This part closes the flange end of a vacuum gauge's housing and grips the steel sensing cell in its middle; it goes in and out by hand when a cell is changed, and must not fit upside down. From its inner face (y 0), the housing's seat is 12 mm deep to a tip of 52 mm end radius, and is an oval 30.6 mm wide (sides R5.3, crowns R23.47) reaching 8.3 mm in front of the axis, with a flat 7.4 mm behind it. The cell is an 11 mm tube with flats 10 apart, front and back, and a knurl standing 0.2 mm proud, up to a 12 mm neck at y 7.5; a bracket on the inner face is held by two 2.2 mm tapping screws at 9 mm either side and 1.5 mm behind the axis, reaching 6.8 mm deep and pulling up to 70 N each. It works at up to 70 °C, and 20,000 are needed a year.

Screw threads and a knurled press fit at 70 °C call for a stiff plastic, so the carrier is moulded in PA6-GF30 in a tool without slides.

- **Outside:** it follows the seat, flat back included. Turned over, its crown meets the housing's flat and it stops. Draft of 0.55° lets the play grow from 0.1 mm at the mouth to 0.2 mm inside. Four slender crush ribs take up the play, so it still goes in by hand.
- **Bore:** 10.98 mm with flats 10.02 mm apart, for the knurl to bite and the flats to key. At 7.5 mm it widens to 12.2 mm, which makes the stop for the neck.
- **Coring:** pockets 8.5 mm deep leave outer walls of about 1 mm, a 15 mm hub and two 4.6 mm bosses, avoiding thick lumps that sink.
- **Screws:** pilots of 1.75 mm, 7.5 mm deep, leave 0.7 mm beyond the tips.

The part in build123d (millimetres):

```python
"""Carrier. Closes the housing's flange end and grips the cell"""

from math import copysign, cos, radians, sin, tan
from build123d import *

WIDTH, THICK, SIDE_R = 33, 19, 6.5
SIDE_X = WIDTH / 2 - SIDE_R
CROWN_R = (SIDE_X**2 + (THICK / 2) ** 2 - SIDE_R**2) / (THICK - 2 * SIDE_R)
TIP_Y, END_R = 73, 52
LAND_Z = -7.4
REBATE_Y = 61
REBATE_WALL = 1.2
DRAFT, PLAY, SNUG = 1, 0.1, 0.02
CRUSH_R = 0.4
RIB_H, RIB_LEAD, RIB_TAPER = 0.04, 1, 15  # crush ribs
FLANGE_Y = 88
NECK_D = 12
EDGE = 0.3
NECK_L = 19.5
TUBE_D = 11
FLATS = 10  # key the tube in the carrier
CARRIER_WALL, PLUG_EDGE, HUB_D, POCKET_L, POCKET_R = 1.2, 0.4, 15, 8.5, 0.6
RIB_ANGLES, RIB_Y, PLUG_DRAFT = (30, 150), 1, 0.55
BOSS_Z, BOSS_D, PILOT_D, PILOT_L = -1.5, 4.6, 1.75, 7.5
SCREW_X = 9
SIDES = (-1, 1)


def across(y):
    """A sketch plane square to the axis, facing the flange."""
    return Plane((0, y, 0), x_dir=(-1, 0, 0), z_dir=(0, 1, 0))


def drafted(sketch, length, angle=DRAFT):
    """A sketch drawn out with draft, toward the flange."""
    body = Solid.extrude(sketch.face(), (0, 0, length))
    return across(0) * body.draft(body.faces().sort_by(Axis.Z)[1:-1], Plane.XY, angle)


def oval_corner(inset):
    """Where the oval's crown runs into its side."""
    share = (SIDE_R - inset) / (CROWN_R - SIDE_R)
    return SIDE_X * (1 + share), (CROWN_R - THICK / 2) * share


def oval(inset=0):
    x, z = oval_corner(inset)
    with BuildSketch() as face:
        with BuildLine():
            for s in SIDES:
                ThreePointArc((s * x, -s * z), (s * (WIDTH / 2 - inset), 0), (s * x, s * z))
                ThreePointArc((s * x, s * z), (0, s * (THICK / 2 - inset)), (-s * x, s * z))
        make_face()
    return face.sketch


def on_oval(angle, inset):
    """The place on the oval that faces so many degrees off the front; its y points outward."""
    x, z = sin(radians(angle)), cos(radians(angle))
    if abs(x) < SIDE_X / (CROWN_R - SIDE_R):
        centre, radius = Pos(Y=-copysign(CROWN_R - THICK / 2, z)), CROWN_R
    else:
        centre, radius = Pos(X=copysign(SIDE_X, x)), SIDE_R
    return centre * Rot(Z=-angle) * Pos(Y=radius - inset)


def both_sides(angles, inset):
    return [on_oval(s * angle, inset) for angle in angles for s in SIDES]


def crush_ribs(angles, y, length):
    """Slender ribs that bear in a seat of the housing, from y on, with a tapered lead-in before it."""
    with BuildPart() as ribs:
        with BuildSketch(across(y)) as ends, Locations(both_sides(angles, REBATE_WALL - RIB_H + CRUSH_R)):
            Circle(CRUSH_R)
        extrude(amount=length)
        extrude(ends.sketch, amount=-copysign(RIB_LEAD, length), taper=RIB_TAPER)
    return ribs.part


def housing_seat(inset=0):
    """Milled in both ends; the land runs on through it as a key."""
    with BuildSketch() as face:
        add(oval(REBATE_WALL + inset))
        split(bisect_by=Plane.ZX.offset(LAND_Z + inset))
    return face.sketch


depth, seat = TIP_Y - REBATE_Y, FLANGE_Y - NECK_L - REBATE_Y
with BuildPart() as carrier:
    # Its flat back passes the housing's land, so that it goes in one way round only
    add(drafted(housing_seat(PLAY + depth * tan(radians(PLUG_DRAFT))), depth + 1, -PLUG_DRAFT))
    chamfer(carrier.faces().sort_by(Axis.Y)[0].edges(), PLUG_EDGE)
    # Four crush ribs on its thin walls take up the play, and let it go in and out by hand
    add(crush_ribs(RIB_ANGLES, RIB_Y + RIB_LEAD, depth))
    with Locations((0, depth - END_R)):
        Cylinder(END_R, THICK, mode=Mode.INTERSECT)
    with BuildSketch(mode=Mode.PRIVATE) as pocket:
        add(oval(REBATE_WALL + CARRIER_WALL))
        Rectangle(WIDTH, THICK, align=(Align.MIN, Align.CENTER), mode=Mode.INTERSECT)
        Circle(HUB_D / 2, mode=Mode.SUBTRACT)
        with Locations((SCREW_X, BOSS_Z)):
            Circle(BOSS_D / 2, mode=Mode.SUBTRACT)
        fillet(pocket.vertices().filter_by_position(Axis.X, 0, SCREW_X), POCKET_R)
    coring = drafted(pocket.sketch, POCKET_L)
    add([coring, coring.mirror(Plane.YZ)], mode=Mode.SUBTRACT)
    with BuildSketch(across(0)):
        Circle((TUBE_D - SNUG) / 2)
        Rectangle(TUBE_D, FLATS + SNUG, mode=Mode.INTERSECT)
    extrude(amount=seat, mode=Mode.SUBTRACT)
    with BuildSketch(across(seat)):
        Circle(NECK_D / 2 + PLAY)
    extrude(amount=depth, taper=-DRAFT, mode=Mode.SUBTRACT)
    chamfer(carrier.edges().filter_by_position(Axis.Y, seat - SNUG, seat + SNUG).sort_by_distance((0, seat, 0))[:4], EDGE)
    with BuildSketch(across(0)), Locations([(s * SCREW_X, BOSS_Z) for s in SIDES]):
        Circle(PILOT_D / 2)
    extrude(amount=PILOT_L, mode=Mode.SUBTRACT)

result = carrier.part
```
